- Holds the shoulder reducer of a robot arm on top of its cast column. 500 a year.
- Datum: column axis and top face; angles from +x, front at −90°.
- Reducer: fixed ring 170 mm across, standing 15 mm above the datum. Twelve M6 screws come up through it on a 158 circle, the first at 15°, and reach 11 mm past its top.
- Its output, 135 across, turns inside and rises past the part.
- Column: a 170 mm bore, which the ring's lower 18 mm fit; eleven M8 threads on a 184 circle, every 30° except at the front; a 6 mm pin at 15° on the same circle.
- A 4 mm setting pin passes at radius 104, 135°.
- Room: the moving arm starts 30 mm up; a block stands 114 mm behind the axis.
- Load: 550 N m of tilt in use; once, in a crash, about 2.9 kN m and 33 kN sideways (estimates).
- Indoors, coolant mist.

Sideways load should go through a fit and not through screws. The ring's lower 18 mm therefore bear straight on the column's bore. Its top fits the collar's 170 mm seat, 15 mm deep, and so centres the collar. The screws draw the ring up against a 12 mm web, which gives their 11 mm of reach a full thread. A 141 mm bore clears the turning output by 3 mm all round.

In a crash the worst M8 screw pulls 4 × 2,900 / (11 × 0.184) = 5.7 kN, and the worst M6 6.1 kN. The M8 heads are sunk 9 mm, so nothing stands up toward the arm, 3 mm above the 27 mm collar.

Seat, bore and faces are round, so it is turned from a sawn ring of 6061-T6, 218 mm across, and painted. Holes are drilled in a jig. The front has a flat notch, 8 mm deep, where no screw is needed. The rim also carries an M5 thread and a 3 mm hole.

CAD program (build123d, mm):

```python
"""Collar. The adapter plate of J1: the reducer's outer ring is drawn up into it, and centres it in the column."""

import math
from collections import namedtuple
from build123d import *

FRONT = -90  # where the inner arm points when J1 is zero
PITCH = {3: 0.5, 4: 0.7, 5: 0.8, 6: 1, 8: 1.25, 10: 1.5, 16: 1.5}  # M16 is the fine thread of glands and plugs
CLEAR = {3: 3.4, 4: 4.5, 5: 5.5, 6: 6.6, 8: 9, 10: 11}
COUNTERBORE = {4: 8, 5: 10, 6: 11, 8: 14, 10: 18}
LEAD_IN = 0.5
Gear = namedtuple("Gear", "outer ring_h circle screw recess out_d out_h out_circle cup dowel")
J1_GEAR = Gear(170, 33, 158, 6, 140, 135, 51, 122, 102, 6)  # hat type strain wave unit, size 40; its bearing takes 850 N m of tilt
GEAR_SCREWS = 12
COLLAR_D, COLLAR_H, COLLAR_CIRCLE = 218, 27, 184
COLLAR_BOLT_STEP, COLLAR_DOWEL = 30, 15  # degrees; the notch takes the front bolt's place
RIM_SCREW, RIM_HOLE = (-60, 13), (-68, 16)  # angle and height on the collar's rim
COLLAR_NOTCH_W, COLLAR_NOTCH = 42, 8
COLLAR_SEAT = 15
COLLAR_BORE = 141
ORIGIN_PIN = 4
J1_ORIGIN = (104, 135)
BRACKET_PIN_D = 6
CUT = Mode.SUBTRACT
HANGING = (Align.CENTER, Align.CENTER, Align.MAX)
FLIP = Rot(180, 0, 0)
SIDE = Plane((0, 0, 0), (1, 0, 0), (0, -1, 0))  # x and z, looking along +y


def polar(radius, angle):
    return radius * math.cos(math.radians(angle)), radius * math.sin(math.radians(angle))


def circle_of(count, diameter, start=0, x=0):
    return [(x + px, py) for px, py in (polar(diameter / 2, start + 360 * k / count) for k in range(count))]


def up(points, z):
    """Places on a face that looks up: a hole or a screw there runs along -z."""
    return [Pos(x, y, z) for x, y in points]


def down(points, z):
    return [Pos(x, y, z) * FLIP for x, y in points]


def facing(way, points):
    """Places on a face that looks along way."""
    return [Location(Plane(point, z_dir=way)) for point in points]


def outline(*corners):
    """A flat face through corners (x, y), or (x, y, radius) where they are rounded."""
    spots, turns = [Vector(c[0], c[1]) for c in corners], []
    for k, (corner, spot) in enumerate(zip(corners, spots)):
        radius = corner[2] if len(corner) > 2 else 0
        back, on = ((spots[j % len(spots)] - spot).normalized() for j in (k - 1, k + 1))
        half = math.radians(back.get_angle(on)) / 2
        run = radius / math.tan(half)
        turns.append([spot + back * run, spot + (back + on).normalized() * (radius / math.sin(half) - radius), spot + on * run] if radius else [spot])
    edges = []
    for turn, following in zip(turns, turns[1:] + turns[:1]):
        if len(turn) == 3:
            edges.append(Edge.make_three_point_arc(*turn))
        if (following[0] - turn[-1]).length > 1e-6:
            edges.append(Edge.make_line(turn[-1], following[0]))
    return Face(Wire(edges))


def slab(face, z0, z1, mode=Mode.ADD, plane=Plane.XY):
    return extrude(plane.offset(z0) * face, amount=z1 - z0, dir=plane.z_dir, mode=mode)


def turned(*profile, mode=Mode.ADD, at=Location()):
    """A profile of (radius, z) revolved about z."""
    return add(at * Solid.revolve(SIDE * outline(*profile), 360, Axis.Z), mode=mode)


def hole(places, diameter, depth):
    with Locations(*places):
        Cylinder(diameter / 2, depth, align=HANGING, mode=CUT)


def tapped(places, thread, depth, past=3):
    """A blind thread, drilled so many pitches deeper."""
    hole(places, thread, depth)
    hole(places, thread - PITCH[thread], depth + past * PITCH[thread])


def counterbored(places, thread, depth, sunk=None):
    hole(places, CLEAR[thread], depth)
    hole(places, COUNTERBORE[thread], sunk or thread + 0.5)


def gear_holes(gear):
    return circle_of(GEAR_SCREWS, gear.circle, 180 / GEAR_SCREWS)


def on_rim(angle, z):
    return facing(polar(1, angle), [(*polar(COLLAR_D / 2, angle), z)])


COLLAR_HOLES = [polar(COLLAR_CIRCLE / 2, FRONT + a) for a in range(COLLAR_BOLT_STEP, 360, COLLAR_BOLT_STEP)]
COLLAR_PIN = [polar(COLLAR_CIRCLE / 2, COLLAR_DOWEL)]


def collar_notch():
    y, half = COLLAR_NOTCH - COLLAR_D / 2, COLLAR_NOTCH_W / 2
    return outline((6 - half, y, 9), (half - 6, y, 9), (half + 18, y - 26), (-half - 18, y - 26))


r, ring, bore, c = COLLAR_D / 2, J1_GEAR.outer / 2, COLLAR_BORE / 2, LEAD_IN
with BuildPart() as collar:
    turned((ring + c, 0), (r - 1, 0), (r, 1), (r, COLLAR_H - 1), (r - 1, COLLAR_H),
           (bore + c, COLLAR_H), (bore, COLLAR_H - c), (bore, COLLAR_SEAT), (ring, COLLAR_SEAT), (ring, c))
    slab(collar_notch(), 0, COLLAR_H, CUT)
    counterbored(up(COLLAR_HOLES, COLLAR_H), 8, COLLAR_H, 9)
    hole(up(gear_holes(J1_GEAR), COLLAR_H), J1_GEAR.screw, COLLAR_H - COLLAR_SEAT)
    hole(down(COLLAR_PIN, 0), BRACKET_PIN_D, COLLAR_H)
    hole(down([polar(*J1_ORIGIN)], 0), ORIGIN_PIN, COLLAR_H)
    tapped(on_rim(*RIM_SCREW), 5, 7)
    hole(on_rim(*RIM_HOLE), 3, 5)

result = collar.part
```
